A small servo for model cars needs a base that closes its housing, draws heat from the electronics and takes the heads of the case screws. Take the centre of the underside as datum, in mm: the 40.5×21 case above sits at z=4.4, with an eight-sided lip of 38.6×18.9 reaching down to 3.6, cut away 9.2 wide at the +x end for the cable; four M2 pan heads, 4.0 wide and 1.6 high, sit on 35.8×16.3 and may not stand out below; a 28.4×18.5 circuit board with an 8.7 wide tongue to x=−19.1 has its underside at z=2.2, solder tips down to 1.6, and transistors down to 1.4 that give off up to 1.3 W through a 0.8 thick soft pad centred at x=−4.45. A rubber cable neck of 5.4×2.8 leaves the +x end at z=3.1, with an 8.8×4.2×2 flange behind the wall; the servo meets grit and crashes, and 5,000 are made yearly.

The floor is also the transistors' heat sink, so the piece is aluminium, 6061-T6, milled and anodised. A 0.8 mm floor leaves 0.6 mm under the transistors, and the 0.8 mm pad is squeezed by 0.2 mm.

The inside steps down in three levels:

- An eight-sided rebate to z = 2.8 takes the lip.
- A cross-shaped tray to z = 2.0 takes the board. It leaves ledges 0.9 mm wide along both sides, 0.2 mm under the board, which catch it in a crash.
- The floor lies at z = 0.8, clear of the solder tips.

The cross passes between four corner recesses of 5 × 5 × 1.7 mm, which sink the screw heads by 0.1 mm. From there to the seam, 2.7 mm of metal is clamped.

The cable notch is 5.2 × 2.6 mm, 0.2 mm less than the neck each way, so the closed cases pinch it.

The model, in CadQuery:

```python
"""Bottom case."""

import cadquery as cq

BODY_L = 40.5
BODY_W = 21.0
CORNER_R = 1.0
SEAM_LOW = 4.4
SEAM_BREAK, EDGE_BREAK = 0.15, 0.3
SCREW_PITCH = (35.8, 16.3)
RECESS, RECESS_H, RECESS_R = 5.0, 1.7, 2.2
SCREW_HOLE = 2.4
ROOM_L, ROOM_W, ROOM_CUT, ROOM_R = 38.7, 19.0, 5.55, 2.2  # the eight-sided rebate; the tray shares its length and width
POCKET_R = 1.6
FLOOR, LEDGE_Z, LEDGE_W, REBATE_Z = 0.8, 2.0, 0.9, 2.8
TRAY_L, TRAY_TONGUE, TRAY_BLOCK_R = 28.9, 9.2, 2.2
LEAD_Z = 3.1
BOOT_NOTCH = (5.2, 2.6)


def level(z):
    return cq.Workplane("XY", origin=(0, 0, z))


def corners(pitch):
    return [(sx * pitch[0] / 2, sy * pitch[1] / 2) for sx, sy in ((1, 1), (-1, 1), (-1, -1), (1, -1))]


def room(z, height):
    """Eight-sided, so that metal stays round the four case screws."""
    return (
        level(z)
        .rect(ROOM_L, ROOM_W)
        .extrude(height)
        .edges("|Z")
        .chamfer(ROOM_CUT)
        .edges("|Z")
        .fillet(ROOM_R)
    )


def tray(z, height, width=ROOM_W):
    """A cross that passes between the four screw recesses."""

    def inward(edge):
        c = edge.Center()
        return abs(c.x) < TRAY_L / 2 + 0.1 and abs(c.y) < TRAY_TONGUE / 2 + 0.1

    return (
        level(z)
        .rect(TRAY_L, width)
        .extrude(height)
        .union(level(z).rect(ROOM_L, TRAY_TONGUE).extrude(height))
        .edges("|Z")
        .filter(lambda e: not inward(e))
        .fillet(POCKET_R)
        .edges("|Z")
        .filter(inward)
        .fillet(TRAY_BLOCK_R)
    )


case = (
    level(0)
    .rect(BODY_L, BODY_W)
    .extrude(SEAM_LOW)
    .edges("|Z")
    .fillet(CORNER_R)
    .faces("<Z")
    .edges()
    .chamfer(EDGE_BREAK)
    .faces(">Z")
    .edges()
    .chamfer(SEAM_BREAK)
)

recesses = (
    level(0)
    .pushPoints(corners((BODY_L, BODY_W)))
    .rect(2 * RECESS, 2 * RECESS)
    .extrude(RECESS_H)
    .edges("|Z")
    .fillet(RECESS_R)
)
case = case.cut(recesses)

# rebate for the lip, ledges for the board, floor
case = (
    case.cut(room(REBATE_Z, SEAM_LOW - REBATE_Z))
    .cut(tray(LEDGE_Z, REBATE_Z - LEDGE_Z))
    .cut(tray(FLOOR, LEDGE_Z - FLOOR, ROOM_W - 2 * LEDGE_W))
)

notch = cq.Workplane("XY").box(BODY_L - ROOM_L + 1, *BOOT_NOTCH).translate((BODY_L / 2, 0, LEAD_Z))
case = case.cut(notch)

case = case.copyWorkplane(level(SEAM_LOW)).pushPoints(corners(SCREW_PITCH)).hole(SCREW_HOLE)

result = case
```
